The last joint of a see-through prosthetic thumb presses objects against the fingers. We build 40 a year.

Datum: the joint's axis, x toward the tip, z toward the pad. The joint is a 3.14 mm metal sleeve in a window 10.8 mm wide, between two cheeks of 6 mm radius round the joint, which the outer body and the screw head below must clear. A coupler curls the tip: it is 3.6 mm wide, has an eye of 3.1 mm radius, and pulls on a second 3.14 mm sleeve, 12.1 mm from the joint at 25° above x. That sleeve has a head, 4 mm across and 1 mm high, at one end, and a 4 mm screw head at the other. Seen from there, the coupler points straight back when the thumb is open and swings 51° toward the pad side as it closes.

The pad takes up to 16 N, 26 mm from the joint. Keep within 40 mm of reach and 18 mm of width.

With the thumb open, the coupler's line passes only 5.1 mm from the joint. The 16 N on the pad then becomes 16 × 26 / 5.1 = 82 N at the second sleeve, and that load shapes the inner end.

Two ears there are together 10.4 mm wide, for 0.2 mm play on each side of the window. A 4 mm slot between them is open to the rear and toward the pad side, where the coupler swings. One ear is sunk 1 mm for the sleeve's head and keeps 2.2 mm of resin. Half the load on 2.2 × 3.14 mm is 6 MPa, low enough for printed clear resin. The resin round the second sleeve has a 4.7 mm radius, and the waist between the eyes is rounded.

The outer part is a full, domed body, nearly 17 mm wide and 35.5 mm from the joint to its end. The sleeve holes are reamed to 3.2 mm.

The model, in CadQuery:

```python
"""Thumb tip."""

import math
import cadquery as cq

SIDE_PLAY = 0.2  # beside each moving resin face
COUPLER_W = 3.6
COUPLER_EYE = 3.1
SLOT_W = COUPLER_W + 2 * SIDE_PLAY
EARS_W = 10.4
JOINT_HOLE = 3.2
SLEEVE_HEAD = 1
HEAD_SEAT_D = 4.4
CRANK_SEAT = EARS_W / 2 - SLEEVE_HEAD
THUMB_CRANK_L = 12.1
THUMB_CRANK_ANGLE = 25
THUMB_EAR_R = 4.7
THUMB_TIP_ROWS = [(2, 7.6, -9.2, 5, 2.8), (10, 8, -9.1, 5.6, 2.8), (17, 8.3, -9.2, 6.2, 2.6), (35.5, 8.4, -9.3, 7.2, 2.5)]
THUMB_TIP_BASE = ((4, -10), (18, 7))


def polar(r, angle, at=(0, 0)):
    return at[0] + r * math.cos(math.radians(angle)), at[1] + r * math.sin(math.radians(angle))


THUMB_CRANK = polar(THUMB_CRANK_L, THUMB_CRANK_ANGLE)


def even(rows, count):
    """Rows at even steps, on curves that pass through the given ones and never overshoot them."""
    steps = [math.hypot(b[0] - a[0], max(abs(v - u) for u, v in zip(a[1:4], b[1:4]))) for a, b in zip(rows, rows[1:])]
    rates = [[(v - u) / h for u, v in zip(a, b)] for a, b, h in zip(rows, rows[1:], steps)]
    slopes = [rates[0], *([2 * p * q / (p + q) if p * q > 0 else 0 for p, q in zip(a, b)] for a, b in zip(rates, rates[1:])), rates[-1]]
    out = []
    for i in range(count):
        s, k = i * sum(steps) / (count - 1), 0
        while k < len(steps) - 1 and s > steps[k]:
            s, k = s - steps[k], k + 1
        t, h = s / steps[k], steps[k]
        out.append([(1 + 2 * t) * (1 - t) ** 2 * a + t * (1 - t) ** 2 * h * p + t * t * (3 - 2 * t) * b + t * t * (t - 1) * h * q for a, b, p, q in zip(rows[k], rows[k + 1], slopes[k], slopes[k + 1])])
    return out


def section(x, half, low, high, n):
    """A full oval across X; n = 2 is an ellipse, 6 nearly square."""
    edges = []
    for way in (1, -1):
        turns = [k * math.pi / 200 for k in range(201)]
        rise = [math.sin(t) ** (2 / n) if 0 < k < 200 else 0 for k, t in enumerate(turns)]
        fine = [cq.Vector(x, half * math.copysign(abs(math.cos(t)) ** (2 / n), math.cos(t)), (low + high + way * (high - low) * r) / 2) for t, r in zip(turns, rise)]
        run = [0]
        for a, b in zip(fine, fine[1:]):
            run.append(run[-1] + (b - a).Length)
        points = [fine[0]]
        for k in range(1, 12):
            s = run[-1] * k / 12
            i = sum(r <= s for r in run) - 1
            points.append(fine[i] + (fine[i + 1] - fine[i]) * ((s - run[i]) / (run[i + 1] - run[i])))
        points.append(fine[-1])
        tangents = [cq.Vector(0, 0, k * way * run[-1] / 12) for k in (1, -1)]
        edges.append(cq.Edge.makeSpline(points, tangents=tangents, parameters=list(range(13)), scale=False))
    return cq.Wire.assembleEdges(edges)


def closed_end(row, depth):
    """Rows that close an end over that depth with a dome."""
    x, half, low, high, n = row
    out = []
    for f in (0.15, 0.3, 0.45, 0.6, 0.75, 0.87, 0.96, 1):
        side, top = (1 - f) * half, (1 - f) * (high - low) / 2
        out.append((x + depth * (1 - math.sqrt(1 - f * f)), half - side, low + top, high - top, n))
    return out


def body(rows, depth):
    """A smooth solid through rows along X, its far end domed over that depth."""
    last = closed_end(rows[-1], -depth)[::-1]
    return cq.Workplane(obj=cq.Solid.makeLoft([section(*row) for row in even([*rows[:-1], *last], 28)]))


def lobes(*circles):
    """The outline round circles (centre, radius), given counterclockwise, as a belt lies round pulleys."""
    turns = []  # where the belt leaves each circle
    for (a, r), (b, s) in zip(circles, circles[1:] + circles[:1]):
        run = math.atan2(b[1] - a[1], b[0] - a[0])
        turns.append(math.degrees(run - math.acos((r - s) / math.hypot(b[0] - a[0], b[1] - a[1]))))
    centre, radius = circles[-1]
    belt = cq.Workplane("XZ").moveTo(*polar(radius, turns[-1], centre))
    for i, (centre, radius) in enumerate(circles):
        start = turns[i - 1]
        sweep = (turns[i] - start) % 360
        belt = belt.lineTo(*polar(radius, start, centre)).threePointArc(
            polar(radius, start + sweep / 2, centre), polar(radius, start + sweep, centre)
        )
    return belt.close()


(x0, z0), (x1, z1) = THUMB_TIP_BASE
ears = (
    lobes(((0, 0), 5), ((2, -3.4), 3.8), ((14, -3), 4), ((16, 0), 3))
    .extrude(EARS_W / 2, both=True)
    .union(lobes((THUMB_CRANK, THUMB_EAR_R), ((17, 1), 3)).extrude(EARS_W / 2, both=True))
)
waist = cq.selectors.NearestToPointSelector((THUMB_CRANK[0] - THUMB_EAR_R, 0, THUMB_CRANK[1]))
ears = ears.edges(waist).fillet(1.5)  # the waist between the two eyes
ears = ears.faces("<Y or >Y").edges().fillet(1.2)

base = cq.Workplane("XZ").polyline([(x0, z0), (x1, z1), (x1, 12), (0, 12), (0, z0)]).close().extrude(12, both=True)
slot = lobes(
    (THUMB_CRANK, COUPLER_EYE + 0.5), ((THUMB_CRANK[0] - 2, 14), COUPLER_EYE + 0.5), ((-6, 8), 4), ((-6, 1), 4)
).extrude(SLOT_W / 2, both=True)
holes = cq.Workplane("XZ").pushPoints([(0, 0), THUMB_CRANK]).circle(JOINT_HOLE / 2).extrude(12, both=True)

tip = body(THUMB_TIP_ROWS, 11.5).cut(base).union(ears).cut(slot).cut(holes)
for seat, way in ((EARS_W / 2, 1), (CRANK_SEAT, -1)):  # seats of the screw's head and of the sleeve's
    tip = tip.cut(
        cq.Workplane("XZ").workplane(offset=way * seat).moveTo(*THUMB_CRANK).circle(HEAD_SEAT_D / 2).extrude(way * 5)
    )

result = tip
```
